Every door of one type shares the same key, and two go out with each: 40,000 a year. Depths are from the lock's face, heights from the lock's axis.

- Keyway: 2.7 mm wide and 23.8 mm deep, with its roof 2.8 mm above the axis. The key's back bears on the roof.
- In the mouth a rib sticks out 0.7 mm from the left side, seen from outside with the roof up. It is 1.1 mm high and centred 0.9 mm above the axis.
- Five sprung wafers, 1.2 mm thick, sit at depths of 7.0, 10.2, 13.4, 16.6 and 19.8 mm, each free to shift by about 0.1 mm. They need blade heights of 5.6, 4.8, 5.6, 4.8 and 4.0 mm, measured from the back.
- The key must press the wafers down as it goes in and stop at full depth by itself.
- Turned by finger and thumb with up to 1 N·m, carried on a ring, often wet.

With a single code there is no reason to cut keys one by one. A die blanks the outline together with its cuts from 2.5 mm brass, which slides well on the wafers. Nickel plating keeps it clean in a pocket.

The blade is 5.6 mm high and 23.5 mm long, 0.3 mm short of the keyway's end, and the bow's shoulder stops it on the lock's face. Each cut has a 1.7 mm level land, so a wafer that has shifted still rests at the right height. The back slopes down over the last 3 mm and the underside slopes up to meet it, leaving a 0.6 mm nose that finds the wafers' windows and presses them down gradually.

A groove 1.5 mm wide and 0.8 mm deep is milled along one side to pass the rib. The bow is 22 mm square with rounded corners, wide enough to turn by hand, and has a 5 mm hole for a ring.

The part in FreeCAD (millimetres):

```python
"""Key. x points out of the lock, whose face is at x = 6.5, where the bow's shoulder stops; y points up from the lock's axis, and z to the left as seen from outside."""

import FreeCAD as App
import Part
from FreeCAD import Vector

HEAD_H = 6.5
PLUG_HEAD_T = 2.6
CAP_T = 0.4
PLUG_FACE_Z = HEAD_H - CAP_T
RECESS_Z = PLUG_FACE_Z - PLUG_HEAD_T
KEY_T = 2.5
KEY_H = 5.6
KEY_TIP_Z = -17
KEY_BOW = 22
KEY_NOSE, KEY_POINT = 3, (1.5, 0.9)  # the long chamfer on its back, and the heights at which it ends
WARD_W, WARD_DEPTH, WARD_Y = 1.5, 0.8, 0.9  # the key's groove, which a rib in the plug's mouth enters
WAFER_T = 1.2
WAFER_PLAY = 0.25
WAFER_Z = [-0.5 - 3.2 * i for i in range(5)]
CUTS, CODE = {"A": 4, "B": 4.8, "C": 5.6}, "CBCBA"  # the blade's height at each wafer

back, land = KEY_H / 2, WAFER_T / 2 + WAFER_PLAY
bitting = [(z + step, back - CUTS[cut]) for z, cut in zip(WAFER_Z, CODE) for step in (land, -land)]

outline = [
    (HEAD_H, back), (KEY_TIP_Z + KEY_NOSE, back), *[(KEY_TIP_Z, y) for y in KEY_POINT], *reversed(bitting),
    (RECESS_Z, -back), (HEAD_H, -back),
]
profile = Part.makePolygon([Vector(x, y, 0) for x, y in outline + outline[:1]])
blade = Part.Face(profile).extrude(Vector(0, 0, KEY_T))

bow = Part.makeBox(KEY_BOW, KEY_BOW, KEY_T, Vector(HEAD_H, -KEY_BOW / 2, 0))
bow = bow.makeFillet(KEY_BOW / 4, [e for e in bow.Edges if e.BoundBox.ZLength > KEY_T / 2])
bow = bow.cut(Part.makeCylinder(2.5, KEY_T, Vector(HEAD_H + KEY_BOW / 2 + KEY_BOW / 5, 0, 0)))

low, high = WARD_Y - WARD_W / 2, WARD_Y + WARD_W / 2
ward_end = Part.Arc(
    Vector(HEAD_H, low, KEY_T), Vector(HEAD_H + WARD_W / 2, WARD_Y, KEY_T), Vector(HEAD_H, high, KEY_T)
).toShape()
ward_sides = Part.makePolygon([
    Vector(HEAD_H, high, KEY_T), Vector(KEY_TIP_Z - WARD_W, high, KEY_T),
    Vector(KEY_TIP_Z - WARD_W, low, KEY_T), Vector(HEAD_H, low, KEY_T),
])
ward = Part.Face(Part.Wire([ward_end, *ward_sides.Edges])).extrude(Vector(0, 0, -WARD_DEPTH))

result = blade.fuse(bow).cut(ward).removeSplitter()
Part.show(result)
```
